Background: a rover's hollow rocker needs a floor above each wheel that keeps stones and water out and helps to close the box against twist. Positions are (r, z): r from the steering axis toward the rocker's middle, z from the steering housing's underside.

- Tyre: radius 254, axle at z -346, steering ±90°.
- The strut's back swings with the wheel, out to r 156; its top there is at z -57, and climbs to z -6 at r 95.
- The housing's back is at r 125; the liner must lap under it.
- The belly's lip ends the arch near (350, -155). It rises toward the wheel at 20° and laps under the liner.
- The side skins stand 150 apart, 3 thick, and are screwed on from outside with M4.
- Twist of the rocker: 1,030 N m, in a box that narrows to 153 × 120 at the housing.
- Eight a year.

The liner has to go round the tyre without a form tool, so it is a strip of 2.3 mm 5052, laser-cut, rolled and bent. It begins at r 93 and laps 32 mm under the housing. The strut's top passes 3 mm below it there.

Two gentle bends of 150 mm radius steepen it from 15° to 46°, which leaves about 93 mm over the tread for stones and mud. One sharp bend of 26° then brings the last flat back to 20°, so that it lies on the belly's lip.

The strip is 149 mm wide, with half a millimetre to each skin. Three of its flats have a pair of tabs, folded up 25 mm against the skins, each with a hole for an M4 clinch nut. The screws can then be driven from outside after the rocker is closed. Reliefs beside each tab keep the bends from tearing. They and the gaps along the edges would let water in, so the liner's edges are bedded in sealant.

Twist puts up to 1,030,000 / (2 × 153 × 120) = 28 N/mm into the sheet, or 12 MPa, so thinner stock than the skins is enough. The screws pass on less. The box deepens toward the belly, so the flow averages about 20 N/mm; over 270 mm of edge that is 5,400 N a side, or 1,800 N for each of three M4 screws, which grip with about 500 N. In a hard twist the liner therefore slips in the skins' 5 mm holes, and the skins must be able to carry the twist by bending, without its help.

The model, in build123d:

```python
"""Arch liner. The origin lies at r 93, z -2.5, on the underside of its upper end; x runs down the first flat, which slopes at 15 degrees in the rocker, and z points up into the rocker."""

from build123d import *

THIN = 2.28
THIN_BEND = 2.5
RELIEF = 3.5
CLINCH_HOLE = 5.4  # for a self-clinching nut M4
ROCKER_IN = 75
SHEET_HALF = 74.5
ARCH = [22, (15, 150), 30, (16, 150), 84, (-26, THIN_BEND), 85]  # flats, and bends as (angle, inside radius)
ARCH_TABS = {2: 22, 4: 40, 6: 40}
TAB_H = 25
TAB_HOLE = 16
SIDES = (1, -1)


def spot(origin, out, x_dir=None):
    """A place on a face; its z points out of the face."""
    return Plane(origin, x_dir=x_dir, z_dir=out).location


def bevelled(outline):
    """An outline of diameters as (radius, z) points, with its chamfers cut."""
    corners, points = [Vector(c[0] / 2, c[1]) for c in outline], []
    for k, c in enumerate(outline):
        here = corners[k]
        near = [here + (other - here).normalized() * c[2] for other in (corners[k - 1], corners[(k + 1) % len(corners)])] if len(c) > 2 else [here]
        points += [(p.X, p.Y) for p in near]
    return points


def turned(outline):
    with BuildPart() as part:
        with BuildSketch(Plane.XZ):
            Polygon(*bevelled(outline), align=None)
        revolve(axis=Axis.Z)
    return part.part


def sleeve(bore, d, z0, z1):
    return turned([(bore, z0), (d, z0), (d, z1), (bore, z1)])


def bore(d, depth):
    return sleeve(0, d, -depth, 0)


def cut(tool, places):
    with Locations(*places):
        add(tool, mode=Mode.SUBTRACT)


def fold_line(path, t):
    """Walks along a folded sheet's lower face from the origin along +x; positive bends turn toward its upper face. Gives the place at each step's start, and at the end."""
    places = [Pos()]
    for step in path:
        if isinstance(step, tuple):
            centre = step[1] + t if step[0] > 0 else -step[1]
            places.append(places[-1] * Pos(0, 0, centre) * Rot(0, -step[0], 0) * Pos(0, 0, -centre))
        else:
            places.append(places[-1] * Pos(step, 0, 0))
    return places


def fold_edges(path, t, lift):
    """The edges of that sheet's face at the height lift above the lower one."""
    places, edges = fold_line(path, t), []
    for step, a, b in zip(path, places, places[1:]):
        start, end = ((p * Pos(0, 0, lift)).position for p in (a, b))
        edges.append(Edge.make_tangent_arc(start, Plane(a).x_dir, end) if isinstance(step, tuple) else Edge.make_line(start, end))
    return edges


def folded(path, t, half_width):
    low, high = fold_edges(path, t, 0), fold_edges(path, t, t)
    ends = [Edge.make_line(low[0] @ 0, high[0] @ 0), Edge.make_line(low[-1] @ 1, high[-1] @ 1)]
    with BuildPart() as part:
        extrude(Face(Wire.combine(low + high + ends)[0]), amount=half_width, both=True)
    return part.part


def flat_middle(path, t, k):
    return fold_line(path, t)[k] * Pos(path[k] / 2, 0, 0)


def add_side_tabs(middle, width):
    """Two tabs, folded up from a thin sheet's edges to lie against the rocker's skins, each with a hole for a clinch nut."""
    root = ROCKER_IN - THIN_BEND - THIN
    tab = folded([THIN, (90, THIN_BEND), TAB_H - THIN_BEND - THIN], THIN, width / 2)
    for turn in (90, -90):
        place = middle * Rot(0, 0, turn) * Pos(root - THIN, 0, 0)
        with Locations(place):
            Box(20, width + 2 * RELIEF, 4 * THIN, align=(Align.MIN, Align.CENTER, Align.CENTER), mode=Mode.SUBTRACT)
            add(tab)
    cut(bore(CLINCH_HOLE, THIN), tab_holes(middle))


def tab_holes(middle, out=ROCKER_IN):
    return [middle * spot((0, s * out, TAB_HOLE), (0, s, 0)) for s in SIDES]


LINER = [(-step[0], step[1]) if isinstance(step, tuple) else step for step in ARCH]


def liner_tabs():
    return [flat_middle(LINER, THIN, k) for k in ARCH_TABS]


with BuildPart() as liner:
    add(folded(LINER, THIN, SHEET_HALF))
    for middle, width in zip(liner_tabs(), ARCH_TABS.values()):
        add_side_tabs(middle, width)

result = liner.part
```
